- Carries the upright main board of a gas flow controller and gives its cover something to screw to.
- Datum: centre of the base's top face, 76.2 mm along x by 38.1 mm along y; z up.
- Base threads: M2.5 at (4.7, -14.1) and (32.1, 13.3).
- A valve 30 mm in diameter stands at (-18, 0); its top at z = 47.5 has an M4 screw that can also hold this part. Its flange fills x -35.7 to -0.3, y ±16, up to z = 7, except for a round notch right through it, 5 mm in diameter and centred on its edge at (-35.7, -8.5), which leaves room for the cover's screw and its thread.
- A sensor 33 mm in diameter stands at (18, 0).
- The board needs four M3 standoffs, 14 mm long, from the plane y = -19.05, at x = ±28 and z = 57.5 and 86.
- Test jacks 4.2 mm wide face -x at y = -8.5, z = 62 to 99; their way out must be open.
- The cover's inside is at x = ±37.34 and z = 105.2. Its M3 screws enter both ends at y = -8.5, z = 6.2.
- 1,000 a year.

One folded U does it: a back on y = -19.05 for the standoffs and two end walls for the cover's screws. It is 74.3 mm wide, 0.2 mm clear of the cover at each end, and 105 mm high. Sheet is 304, 1.21 mm thick.

Two small feet fold in to the base's M2.5 threads. They alone would let a tall sheet rock, so an 18 mm wide tab folds from the inlet wall at z = 47.5 and is clamped under the valve's M4 screw, through a 5 mm hole.

Above that tab the inlet wall is cut back to y = -12, which leaves the jacks open. The outlet wall keeps its full height.

The cover's M3 threads would get little more than two turns in 1.21 mm, so the sheet is drawn into collars that give 2.1 mm. Collars favour a turret punch, which also makes the outline, the bend reliefs and the four 4.2 mm holes for press-in standoffs. A press brake then folds it.

CAD program (FreeCAD, mm):

```python
"""Chassis. Stands on two feet, and is braced by a tab under the M4 screw in the valve's top."""

import math

import FreeCAD as App
import Part
from FreeCAD import Vector

LENGTH = 76.2
WIDTH = 38.1
BASE_H = 34
VALVE_X = -18
SEAL_Z = 31
COLLAR_H = BASE_H - SEAL_Z
PLAY = 0.2
FOOT_SCREWS = [(4.7, -14.1), (32.1, 13.3)]
FLANGE_T = 7
HOUSING_H = 40.2
HOUSING_Z = COLLAR_H + FLANGE_T + 0.3
M25_HOLE = 2.9
COVER_T = 0.76
CHASSIS_T = 1.21
JACK_Y = -8.5
CASE_SCREW_Z = 6.2
CHASSIS_X, CHASSIS_H = LENGTH / 2 - COVER_T - PLAY, 105
BRACE_W, BRACE_HOLE, BRACE_GAP, BRACE_Z = 18, 5, 3, SEAL_Z + HOUSING_Z + HOUSING_H - BASE_H
FOOT_W = 5.4
FOOT_RELIEF = (1.6, 3.2)
NUT_COLLAR = 0.9
STANDOFF_D = 4.2
OUTLET_FLANGE_Y = FOOT_SCREWS[1][1] + FOOT_W / 2
STANDOFFS = [(x, z) for x in (-28, 28) for z in (57.5, 86)]
X, Y, Z = Vector(1, 0, 0), Vector(0, 1, 0), Vector(0, 0, 1)


def channel(half, depth, t, height):
    """A U of sheet, bent at one thickness, with its back on y = 0 and open to +y, standing on z = 0."""
    blocks = []
    for inset in (0, t):
        block = Part.makeBox(2 * (half - inset), depth - inset, height, Vector(inset - half, inset, 0))
        corners = [e for e in block.Edges
                   if abs(e.CenterOfMass.z - height / 2) < 0.01 and abs(e.CenterOfMass.y - inset) < 0.01]
        blocks.append(block.makeFillet(2 * t - inset, corners))
    return blocks[0].cut(blocks[1])


def lip(width, reach, t):
    """A bend of one thickness and the flat beyond it, from a wall whose outside is y = 0, lying on z = 0."""
    def at(y, z):
        return Vector(-width / 2, y, z)

    outer = 2 * t - 2 * t * math.sqrt(0.5)
    inner = 2 * t - t * math.sqrt(0.5)
    section = Part.Wire([
        Part.Arc(at(0, 2 * t), at(outer, outer), at(2 * t, 0)).toShape(),
        Part.makeLine(at(2 * t, 0), at(reach, 0)),
        Part.makeLine(at(reach, 0), at(reach, t)),
        Part.makeLine(at(reach, t), at(2 * t, t)),
        Part.Arc(at(2 * t, t), at(inner, inner), at(t, 2 * t)).toShape(),
        Part.makeLine(at(t, 2 * t), at(0, 2 * t)),
    ])
    return Part.Face(section).extrude(Vector(width, 0, 0))


t, back = CHASSIS_T, -WIDTH / 2
(x0, y0), (x1, y1) = FOOT_SCREWS

p = channel(CHASSIS_X, OUTLET_FLANGE_Y - back, t, CHASSIS_H).translated(Vector(0, back, 0))
for y, z, width in ((BRACE_W / 2, 0, WIDTH), (-BRACE_W / 2, BRACE_Z - t, WIDTH), (-BRACE_W / 2 - BRACE_GAP, BRACE_Z - 2 * t, BRACE_GAP)):
    p = p.cut(Part.makeBox(t, width, CHASSIS_H, Vector(-CHASSIS_X, y, z)))

brace = lip(BRACE_W, CHASSIS_X + VALVE_X + BRACE_W / 2, t)
root = App.Placement(Vector(-CHASSIS_X, 0, BRACE_Z + t), App.Rotation(X, 180) * App.Rotation(Z, -90))
p = p.fuse(brace.transformed(root.toMatrix())).removeSplitter()
p = p.cut(Part.makeCylinder(BRACE_HOLE / 2, t, Vector(VALVE_X, 0, BRACE_Z)))

for root, reach in (
    (App.Placement(Vector(x0, back, 0), App.Rotation()), y0 - back),
    (App.Placement(Vector(CHASSIS_X, y1, 0), App.Rotation(Z, 90)), CHASSIS_X - x1),
):
    relief_w = FOOT_W + 2 * FOOT_RELIEF[0]
    relief = Part.makeBox(relief_w, 2 * t, FOOT_RELIEF[1], Vector(-relief_w / 2, -t, 0))
    leg = Part.makeBox(FOOT_W, t, FOOT_RELIEF[1], Vector(-FOOT_W / 2, 0, 2 * t))
    foot = lip(FOOT_W, reach, t)
    p = p.cut(relief.transformed(root.toMatrix()))
    p = p.fuse(leg.transformed(root.toMatrix())).removeSplitter()
    p = p.fuse(foot.transformed(root.toMatrix())).removeSplitter()

for x, y in FOOT_SCREWS:
    p = p.fuse(Part.makeCylinder(FOOT_W / 2, t, Vector(x, y, 0))).removeSplitter()
    p = p.cut(Part.makeCylinder(M25_HOLE / 2, t, Vector(x, y, 0)))

for side in (-1, 1):
    outside, inward = Vector(side * CHASSIS_X, JACK_Y, CASE_SCREW_Z), Vector(-side, 0, 0)
    # drawn collars, tapped M3
    p = p.fuse(Part.makeCylinder((3 + t) / 2, NUT_COLLAR, outside + inward * t, inward))
    p = p.cut(Part.makeCylinder(3 / 2, t + NUT_COLLAR, outside, inward))

for x, z in STANDOFFS:
    p = p.cut(Part.makeCylinder(STANDOFF_D / 2, t, Vector(x, back, z), Y))

result = p.removeSplitter()
Part.show(result)
```
